A rover's main switch must be within a thumb's reach of the hatch, well above the plate that carries the electronics. This piece holds it there. Origin: on the plate, under the switch's middle.

- Switch: snaps into a cut-out 22.2 mm in x by 30.2 mm in y, its rim (25 x 32 mm) seated 40 mm above the plate. Case and terminals reach 29.5 mm below the rim; the leads leave toward -x.
- Plate: 1.5 mm laminate with two M3 holes at x ±10, y -34.
- Room: x ±19; y from -50 to +26, where a circuit board begins.
- Load: a thumb pressing with 30 N.
- Dry, inside a closed body. 500 a year.

A bridge of thin sheet does this with one piece: laser cut from 1.52 mm 5052-H32, an alloy that takes tight bends, and bent three times.

The top is 32 mm wide and 40 mm up, which leaves a strip of 4.9 mm on each side of the cut-out. The legs stand 44 mm apart inside, so the case hangs between them with 10.5 mm left below its terminals, and the leads come out through the open side.

Only one leg has a foot, 18 mm long, with two 3.4 mm holes. The other just stands on the plate, because the circuit board leaves no room for a foot there. It still takes its half of the thumb's push.

With 30 N in the middle of a freely supported 44 mm span, the strips see (30 x 44 / 4) / (9.8 x 1.52² / 6) = 87 MPa, under half the alloy's yield. Bends have 2 mm inner radii.

The part in CadQuery (millimetres):

```python
"""Switch bracket. A bridge of sheet: one leg has the screwed foot, the other stands on the electronics plate. The origin lies on the plate, under the switch."""

import math
import cadquery as cq

BOTH = (1, -1)
M3_CLEAR = 3.4
SWITCH_CUT = (22.2, 30.2)
STAND_W, STAND_H, STAND_T, STAND_R = 32, 40, 1.52, 2  # the switch's bracket
STAND_REACH, STAND_FOOT = 22, 18  # from the switch's middle to each leg; the foot's length
STAND_HOLES = [(s * 10, -STAND_REACH - STAND_FOOT + 6) for s in BOTH]


def corners_at(body, *points):
    return body.edges("|X").filter(lambda e: any(math.dist((e.Center().y, e.Center().z), p) < 0.01 for p in points))


inner, outer, heel, top = STAND_REACH, STAND_REACH + STAND_T, -STAND_REACH - STAND_FOOT, STAND_H - STAND_T
bracket = (
    cq.Workplane("YZ")
    .polyline([(heel, 0), (-inner, 0), (-inner, top), (inner, top), (inner, 0), (outer, 0), (outer, STAND_H), (-outer, STAND_H), (-outer, STAND_T), (heel, STAND_T)])
    .close()
    .extrude(STAND_W / 2, both=True)
)
bracket = corners_at(bracket, (-outer, STAND_T), (-inner, top), (inner, top)).fillet(STAND_R)
bracket = corners_at(bracket, (-inner, 0), (-outer, STAND_H), (outer, STAND_H)).fillet(STAND_R + STAND_T)

foot_corners = bracket.edges("|Z").edges("<Y")
leg_corners = bracket.edges("|Y").edges("<Z").edges(">Y")
bracket = bracket.newObject(foot_corners.vals() + leg_corners.vals()).fillet(STAND_R)

bracket = bracket.cut(cq.Workplane("XY", origin=(0, 0, STAND_H)).box(*SWITCH_CUT, 4 * STAND_T))
bracket = bracket.cut(cq.Workplane("XY").pushPoints(STAND_HOLES).circle(M3_CLEAR / 2).extrude(2 * STAND_T, both=True))

result = bracket
```
